Between a drone's two motors sits a drum that covers the speed controllers, which get hot and need outside air from front and rear. This piece is its upper half, 200 a year. From the seam at z = 0, a metal carrier reaches out to radius 43.5 on two opposite sides, 60° anticlockwise from front and rear as seen from above, and has an M2 thread in each end at z = 11. The lower half has a centring lip of radius 47.2 that stands up to z = 1.8. A motor bell, 86 mm across, turns on the same axis from z = 17 upward, and the cover should close down round it to keep rain out. A folded rotor blade hangs outside at radius 54, and its grip at 52.5 from z = 14 upward, so nothing may reach that far. It carries only its own weight and vibration.

It is a light cover with vents and inside pads, 200 a year, which suits PA12 printed from powder and painted: no mould, and no draft to plan.

- Wall: 1.6 mm, but 1.2 at the top edge and 0.9 at the seam and behind the groove. It is 98 mm across near the seam and curves in to 90 at the top, 20.5 mm up. That leaves 5 mm to the folded blade and to its grip.
- Top edge: the bore is 87.6 mm and overlaps the turning bell by 3.5 mm in height, with 0.8 mm of air all round. Rain has no straight way in from the side here, though the vents stay open to it. From above it does: the 0.8 mm gap opens upward, and water falls in or runs down the bell into it, so the cover does not keep rain out. This piece cannot close the gap, as it must slide on over the bell. A skirt on the bell could cover it, but rain would still come in by the vents and by the eight 16 mm cooling windows in the bell's face. So the speed controllers have to stand the wet: their designer is asked for an acrylic conformal coating on the boards, 0.03 to 0.13 mm thick, with heat sinks and sockets masked, and silicone grease in the sockets when the plugs go in. Without it the drone must not fly in rain. The coating guards the boards but doesn't keep the drum dry, so that need stays unmet, and whether coated boards will do instead is the lead engineer's choice.
- Seam: the inside is 47.4 mm in radius, 0.2 mm clear of the lower half's lip.
- Fixing: two pads reach in to the carrier's ends. Each leaves 2.1 mm under an M2 screw head, which is sunk into the outer surface.
- Vents: five slots of 3.8 x 4.6 mm at the front and five at the rear, 175 mm² in all.
- A 1 mm groove runs above the seam.

The part in FreeCAD (millimetres):

```python
"""Upper drum ring."""

import FreeCAD as App
import Part
from FreeCAD import Vector
from math import cos, radians, sin

FRONT = -90
CARRIER_TURN = 150
CLEAR = {2: 2.4, 2.5: 2.9, 3: 3.4}
DRUM_R, DRUM_END_R, DRUM_H, DRUM_BORE_R, DRUM_WALL = 49, 45, 20.5, 43.8, 1.6
DRUM_GROOVE_Z, DRUM_GROOVE, DRUM_SCREW_Z, DRUM_SEAT_R = 2.8, (1, 0.7), 11, 45.6
VENT_Z, VENT_SIZE, VENT_STEP, VENTS = 7, (3.8, 4.6), 7.5, 5
CARRIER_L = 87


def polar(r, turn, z=0):
    return Vector(r * cos(radians(turn)), r * sin(radians(turn)), z)


def outline(points):
    """A closed outline of (radius, z). ("arc", x, y) is a point on an arc between its neighbours."""
    edges = []
    ring = [*points, points[0]]
    for k, (a, b) in enumerate(zip(ring, ring[1:])):
        if a[0] == "arc":
            continue
        start = Vector(a[0], 0, a[1])
        if b[0] == "arc":
            end = ring[k + 2]
            edges.append(Part.Arc(start, Vector(b[1], 0, b[2]), Vector(end[0], 0, end[1])).toShape())
        else:
            edges.append(Part.LineSegment(start, Vector(b[0], 0, b[1])).toShape())
    return Part.Face(Part.Wire(edges))


def turned(points):
    """Revolves an outline of (radius, z) about z."""
    return outline(points).revolve(Vector(0, 0, 0), Vector(0, 0, 1), 360)


def rod(at, way, d, length):
    return Part.makeCylinder(d / 2, length, at, way)


def block(xs, ys, zs, turn=0):
    box = Part.makeBox(xs[1] - xs[0], ys[1] - ys[0], zs[1] - zs[0], Vector(xs[0], ys[0], zs[0]))
    box.rotate(Vector(0, 0, 0), Vector(0, 0, 1), turn)
    return box


inner, half, floor = DRUM_R - DRUM_WALL, DRUM_GROOVE[0] / 2, DRUM_R - DRUM_GROOVE[1]
section = [(inner, 0), (floor, 0), (floor, half), (DRUM_R, half), ("arc", DRUM_R - 0.9, DRUM_H / 2), (DRUM_END_R, DRUM_H), (DRUM_BORE_R, DRUM_H),
           (DRUM_BORE_R, DRUM_H - 1.8), ("arc", inner - 0.9, DRUM_H / 2), (inner, 2.5)]
ring = turned(section)
ring = ring.cut(turned([(r, DRUM_GROOVE_Z + s * half) for r, s in ((floor, -1), (DRUM_R + 1, -1), (DRUM_R + 1, 1), (floor, 1))]))
for turn in (CARRIER_TURN, CARRIER_TURN + 180):
    ring = ring.fuse(block((CARRIER_L / 2, inner - 0.9), (-4, 4), (DRUM_SCREW_Z - 4, DRUM_SCREW_Z + 3.5), turn)).removeSplitter()
    seat = polar(DRUM_SEAT_R, turn, DRUM_SCREW_Z)
    ring = ring.cut(rod(seat, polar(1, turn), 4.6, 5))
    ring = ring.cut(rod(seat, polar(-1, turn), CLEAR[2], 4))

width, height = VENT_SIZE
for middle in (FRONT, FRONT + 180):
    for k in range(VENTS):
        ring = ring.cut(block((DRUM_R - 4, DRUM_R + 4), (-width / 2, width / 2), (VENT_Z - height / 2, VENT_Z + height / 2),
                              middle + VENT_STEP * (k - VENTS // 2)))

result = ring
Part.show(result)
```
